The lid of a motor's terminal box comes off each time an electrician wires it. The seal beneath must survive that, stay in place while the lid is off, and keep out dust and water jets to IP65.

From the centre of the rim: outside 102 x 69 mm, inside 93 x 61 mm. In each corner, at (±45.5, ±29), stands a column of 4.5 mm radius with an M4 lid screw. A metal pad 6.5 mm across rises round each screw and holds the lid 1.6 mm off the rim. The box sits on the motor's side, so its rim stands upright. The lid's screw holes are open to the weather. Its flat underside reaches at least 8 mm from each screw's centre. Oil mist, 3,000 a year.

Water can come down the screw holes, so the seal has to pass between each screw and the inside of the box as well as round the rim.

I cut it from 2 mm nitrile sheet; the 1.6 mm gap squeezes it by 20%. It follows the rim, 4.5 mm wide at the ends and 4 mm along the sides. In each corner it widens to a lobe of 6 mm radius round the screw. A 6.9 mm hole in the lobe fits over the pad, and the four pads place the gasket. They don't hold it: the holes are 0.4 mm wider than the pads, which are only 1.6 mm high, so with the lid off a loose gasket can slip from the upright rim, or it comes away with the lid. So I stick it to the box's rim with a thin film of nitrile contact adhesive, and leave it dry toward the lid. The adhesive must stay off the pads, where the lid bears on metal. A worn gasket has to be scraped off the rim before a new one is stuck on.

The lobes are the weak point. Inside the hole there are 2.55 mm of rubber, but the column backs only about 1 mm of it; the rest overhangs. A larger column would help, at the cost of wiring room. The water jet test should aim at the corners.

CAD program (CadQuery, mm):

```python
"""Lid gasket. One face is stuck to the box's rim, the other stays dry."""

import cadquery as cq

BOX_L = 102
BOX_R = 3
BOX_RIM_W = 69
POCKET_L = 93
POCKET_W = 61
LID_SCREWS = (91, 58)
COLUMN_R = 4.5
GASKET_T = 2
PAD_D = 6.5                         # the box's pads bridge the gasket's gap, so that the screws clamp metal


def notched(length, width, radius, blend):
    """A rectangle whose corners give way to the lid's screws, by radius round each."""
    return (
        cq.Workplane("XY")
        .rect(length, width)
        .extrude(GASKET_T)
        .cut(lid_screw_places().circle(radius).extrude(GASKET_T))
        .edges("|Z")
        .fillet(blend)
    )


def lid_screw_places():
    return cq.Workplane("XY").rarray(*LID_SCREWS, 2, 2)


result = (
    cq.Workplane("XY")
    .rect(BOX_L, BOX_RIM_W)
    .extrude(GASKET_T)
    .edges("|Z")
    .fillet(BOX_R)
    .cut(notched(POCKET_L, POCKET_W, COLUMN_R + 1.5, 1.5))
    .cut(lid_screw_places().circle(PAD_D / 2 + 0.2).extrude(GASKET_T))
)
```
